We need the body that holds a frameless motor in line with a strain wave gear; it must pass a 124 mm bore on its way into a robot joint. Distances run back from the rear face of the gear's fixed ring: the ring is 110 mm across, its sixteen M5 screws on a 100 mm circle reach 8 mm, and an O-ring on it needs this part to start 6.4 mm before the datum; a 40 × 52 × 7 mm bearing starts at 3.1 mm, held by a retainer with four M3 screws on 59 mm; the 115 mm stator core lies from 18.5 to 43.5 mm, with windings 109.4 mm across for 6.5 mm beyond each end. A bearing plate 117.07 mm across is pressed in from 52 to 63.5 mm, where its 123 mm rim must bear, and has three radial M3 threads at 57 mm; motor torque peaks at 6.5 N m, and 1,500 are made a year.

The gear ring, front bearing, stator and rear plate all need one axis, so a single cup turned from 6061-T6 locates all four. At 123 mm outside it passes the bore with 0.5 mm all round.

Its 10 mm end wall carries sixteen M5 threads for the gear screws. The bearing seat in that wall is 6.9 mm deep, so the 7 mm bearing stands 0.1 mm proud and the retainer really clamps it. A 3.1 mm lip stops it on the gear side.

The stator is bonded in a 115.06 mm bore against a 1.8 mm step, under a 4 mm wall. Ahead of the step the bore is 111.4 mm, which keeps 1 mm round the windings.

The rear bore is 117 mm, so the plate goes in 0.07 mm tight. Three countersunk holes through its 3 mm wall keep the plate's screw heads below the outside.

CAD program (FreeCAD, mm):

```python
"""Large motor carrier. The rear face of the gear's fixed ring lies at z = -30, and z runs back from the gear."""

import math
import FreeCAD as App
import Part
from FreeCAD import Vector

end = -89
seal_w, lead = 4, 1  # output
roller_w = 15
gear_r, gear_w, gear_holes, gear_holes_r, gear_cup = 55, 14, 16, 50, 24
motor_r, motor_stack, motor_ends, motor_rim = 57.5, 25, 6.5, 2.8
ball_r, ball_w = 26, 7
m = 5
body_r, case_r, front_t, front_lip, coil_gap = 61.5, 61.5, 10, 3.1, 2
plate_t, plate_r = 10, 58.5
FIT = 0.01
BOND = 0.03
SQUEEZED = 1.2
HEAD_SUNK = 0.2  # countersunk heads lie this far under a round face
PLATE_SCREWS_AT = 80
RETAINER_SCREW = (3, 8)
BALL_SHOULDER = 1.5
PLATE_SUNK = 1.5
CLEAR = {3: 3.4, 4: 4.5, 5: 5.5, 6: 6.6, 8: 9}

# the stack from the output to the board: each station is the lower face of its part
disc_top = end + seal_w + 0.5
roller_at = disc_top + lead
cup_at = roller_at + roller_w + 0.5
spline_at = cup_at + gear_cup
front_at = spline_at + gear_w
ball_at = front_at + front_lip
retainer_screws_r = ball_r + 3.5
stack_at = front_at + front_t + coil_gap + motor_ends
plate_at = stack_at + motor_stack + motor_ends + 2 * lead
brake_at = plate_at + plate_t


def polar(r, angle, z=0):
    return Vector(r * math.cos(math.radians(angle)), r * math.sin(math.radians(angle)), z)


def axial(r, count, z, start=0):
    """Places on a bolt circle."""
    return [polar(r, start + 360 * k / count, z) for k in range(count)]


def chamfered(corners):
    """The points of a closed outline; a corner (r, z, c) is broken by c."""
    points = []
    for before, here, after in zip(corners[-1:] + corners[:-1], corners, corners[1:] + corners[:1]):
        corner = Vector(here[0], 0, here[1])
        if len(here) > 2:
            for other in (before, after):
                way = Vector(other[0], 0, other[1]) - corner
                way.normalize()
                points.append(corner + way * here[2])
        else:
            points.append(corner)
    return points


def turned(corners):
    points = chamfered(corners)
    section = Part.Face(Part.makePolygon(points + points[:1]))
    return section.revolve(Vector(0, 0, 0), Vector(0, 0, 1), 360)


def motor_carrier_section():
    front, back, wall = spline_at + (gear_w + SQUEEZED) / 2, brake_at + PLATE_SUNK, front_at + front_t
    coil, stator, lip, relief = motor_r - motor_rim + 1, motor_r + BOND, ball_r - BALL_SHOULDER, plate_at - 0.5
    return [(lip, front_at), (gear_r + FIT, front_at), (gear_r + FIT, front, 0.3), (body_r, front, 0.3),
            (case_r, back, 0.3), (plate_r, back, 0.3), (plate_r, relief),
            (stator, relief, 0.3), (stator, stack_at), (coil, stack_at), (coil, wall),
            (ball_r + FIT, wall, 0.5), (ball_r + FIT, ball_at), (lip, ball_at)]


def through_holes(places, d):
    """Cutters through the front wall."""
    clear = 0.3
    return [Part.makeCylinder(d / 2, front_t + 2 * clear, p - Vector(0, 0, clear)) for p in places]


def plate_screw_holes():
    """Cutters round the case, each with a 90 degree countersink."""
    r, depth, clear = CLEAR[3] / 2, case_r - plate_r + 0.5, 0.3
    sink = 2.24 * 3 + 2 * HEAD_SUNK
    sink_deep = sink / 2 - r
    z = plate_at + plate_t / 2
    cutters = []
    for k in range(3):
        angle = PLATE_SCREWS_AT + 120 * k
        out = polar(1, angle)
        cutters.append(Part.makeCylinder(r, depth, polar(case_r - depth, angle, z), out))
        cutters.append(Part.makeCone(r, sink / 2 + clear, sink_deep + clear, polar(case_r - sink_deep, angle, z), out))
    return cutters


def motor_carrier_holes():
    gear_threads = through_holes(axial(gear_holes_r, gear_holes, front_at, 180 / gear_holes), m)
    retainer_threads = through_holes(axial(retainer_screws_r, 4, front_at), RETAINER_SCREW[0])
    return gear_threads + plate_screw_holes() + retainer_threads


result = turned(motor_carrier_section())
for hole in motor_carrier_holes():
    result = result.cut(hole)
Part.show(result)
```
